- Fixed axle for the two wheels of a caster; the wheels turn on it, it doesn't turn.
- Datum: the fork's middle.
- Fork legs: 20 thick, inner faces nominally 95 to each side, bored 50.02. The fork is welded about 0.5 mm too wide on purpose.
- On the axle between the legs: four ball bearings of 50 bore, middles at ±15 and ±75, with spacers. Together they fill 190 mm.
- An M16 x 45 bolt with a 70 mm washer, 15 thick, at each end must pull the legs tight against that row.
- Load: 24 kN in all; on a sill, one wheel may take it alone.
- Indoors. 240 a year.

Everything on this axle has a 50 mm bore, so a plain bar of 49.98 slides through legs, bearings and spacers in one go. Shoulders would only stop it from being pushed out for a wheel change.

The worst case is one wheel carrying all 24 kN. The nearer leg then takes 17.1 kN, the bending peaks at 0.82 kN m under the inner bearing, and the bar sees 67 MPa. C45 has plenty in hand.

The length matters more. Leg to leg is 230 mm outside. I make the axle 227, so each end stays 1.5 mm inside its leg. The washers therefore bear on the legs and not on the axle, and the bolts can close the extra weld width and clamp the inner rings. A flush axle could leave them loose.

Both ends get M16 threads, 35 deep, and a 1.5 mm chamfer to find the bores. It is turned over its whole length and blackened.

CAD program (FreeCAD, mm):

```python
"""Caster axle."""

import FreeCAD as App
import Part
from FreeCAD import Vector

TWIN_W = 80
TWIN_GAP = 10
BALL_BEARING = (50, 90, 20)
SLIP = 0.02
END_THREAD = 35
FORK_T = 20
FORK_GAP = 2 * TWIN_W + 3 * TWIN_GAP
PITCH = {3: 0.5, 4: 0.7, 5: 0.8, 6: 1, 8: 1.25, 10: 1.5, 12: 1.75, 16: 2}  # ISO 261, coarse


def tap_drill(d):
    return round(d - PITCH[d] + 0.01, 1)


def blind_hole(d, depth, core, core_depth):
    """A tapped or reamed hole down from z = 0, with the drilled hole and its point below."""
    point = Part.makeCone(0.01 / 2, core / 2, 0.3 * core, Vector(0, 0, -core_depth - 0.3 * core))
    drilled = Part.makeCylinder(core / 2, core_depth - depth, Vector(0, 0, -core_depth))
    bore = Part.makeCylinder(d / 2, depth, Vector(0, 0, -depth))
    return bore.multiFuse([drilled, point]).removeSplitter()


def tapped(d, depth):
    return blind_hole(d, depth, tap_drill(d), depth + 3 * PITCH[d])


FORK_OUT = FORK_GAP / 2 + FORK_T
AXLE_END = FORK_OUT - 1.5  # short of the legs' faces: they are welded 0.5 wide, and the end bolts draw them onto spacers and inner rings

pin = Part.makeCylinder((BALL_BEARING[0] - SLIP) / 2, 2 * AXLE_END, Vector(0, 0, -AXLE_END))
pin = pin.makeChamfer(1.5, [e for e in pin.Edges if isinstance(e.Curve, Part.Circle)])

hole = tapped(16, END_THREAD)
top = hole.translated(Vector(0, 0, AXLE_END))
bottom = top.rotated(Vector(0, 0, 0), Vector(1, 0, 0), 180)
pin = pin.cut(top).cut(bottom)

result = pin
Part.show(result)
```
